Everything that rides up and down on our basket lift is mounted on this part. It runs in a 220 mm wide opening between two uprights. Heights are from the lowest roller row, widths from the centre line.

Rollers on 10 mm studs: x ±75 at 0, 295 and 540. Fork: M8 at x ±45, heights 372 and 428, and x ±74 at 326. From behind, M5 parts: belt guides x -43 and 0 at -21; belt anchor x 15 at -21 and 9; switch cams x ±58 at 77 and 92; blind bar x ±52 at 613. M12 cable socket: x -10 at 465.

The basket puts 392 N 446 mm ahead of the belt. A fixed plate crosses in front, 30 mm from this part's rear face; the stud nuts, 20 mm high, must pass it. Room runs from -45 to 640. Damp air. 30 a year.

A flat plate carries all of this. The nuts set its thickness: 30 mm less 20 leaves 10, and 8 mm aluminium passes the fixed plate with 2 mm to spare.

The basket's moment is 392 N x 446 mm = 175 N m, or 324 N at each outer roller row, 540 mm apart. Bending is worst at the fork's lower bolts. If the middle rollers do nothing, it is 324 N x 326 mm / 2,030 mm³ = 52 MPa, which 6061-T6 takes easily.

The plate is 208 mm wide, with 6 mm free at each side, and 650 mm high, from 30 mm below the lowest rollers to 7 mm above the blind bar's screws.

The outline and the M8 holes are laser-cut. The stud holes are drilled and reamed in a jig, since they align the rollers. The M5 screws are countersunk in the front, so they take none of the room there. Anodising protects it from the damp.

The part in CadQuery (millimetres):

```python
"""Carriage plate. Origin in the rear face, in the middle of the lower edge, 30 below the lowest roller row; y points up and z to the front."""

import cadquery as cq

SIDES = (-1, 1)
CLEAR = {3: 3.4, 4: 4.5, 5: 5.5, 6: 6.6, 8: 9, 10: 11}
SINK = 2.24
PLATE = (208, 650, 8)
PLATE_Z = 795
STUD_X = 75
STUD_ROWS = (30, 325, 570)
STUDS = [(s * STUD_X, z) for s in SIDES for z in STUD_ROWS]
CAM_X = 58
CAM_Z = 60
CAM_SCREW_ZS = (47, 62)
GUIDE_XS = (-43, 0)
GUIDE_Z = 9
ANCHOR_X = 15
ANCHOR_SCREW_ZS = (9, 39)
BAR_SCREW_X = 52
BAR_SCREW_DOWN = 7
PLATE_SUNK = ([(s * CAM_X, CAM_Z + z) for s in SIDES for z in CAM_SCREW_ZS] + [(x, GUIDE_Z) for x in GUIDE_XS]
              + [(ANCHOR_X, z) for z in ANCHOR_SCREW_ZS] + [(s * BAR_SCREW_X, PLATE[1] - BAR_SCREW_DOWN) for s in SIDES])
FORK_Z = 1290
TUBE = 30
FORK_UNDER = FORK_Z - TUBE / 2
WIRE_X = -10
SHELF_SCREWS = [(s * 45, z) for s in SIDES for z in (-22, -78)]
STRUT_Z = 1140
STRUT_SCREWS = [(-74, 11), (74, 11)]
PLATE_BOLTS = [(x, FORK_UNDER + z - PLATE_Z) for x, z in SHELF_SCREWS] + [(x, STRUT_Z + z - PLATE_Z) for x, z in STRUT_SCREWS]


def make_carriage_plate():
    w, h, t = PLATE
    return (
        cq.Workplane("XY")
        .box(w, h, t, centered=(True, False, False))
        .faces(">Z").workplane(origin=(0, 0, t))
        .pushPoints(STUDS).hole(10)
        # Countersinks for ISO 10642.
        .pushPoints(PLATE_SUNK).cskHole(CLEAR[5], SINK * 5, 90)
        .pushPoints(PLATE_BOLTS).hole(CLEAR[8])
        .pushPoints([(WIRE_X, FORK_Z - PLATE_Z)]).hole(12)
    )


result = make_carriage_plate()
```
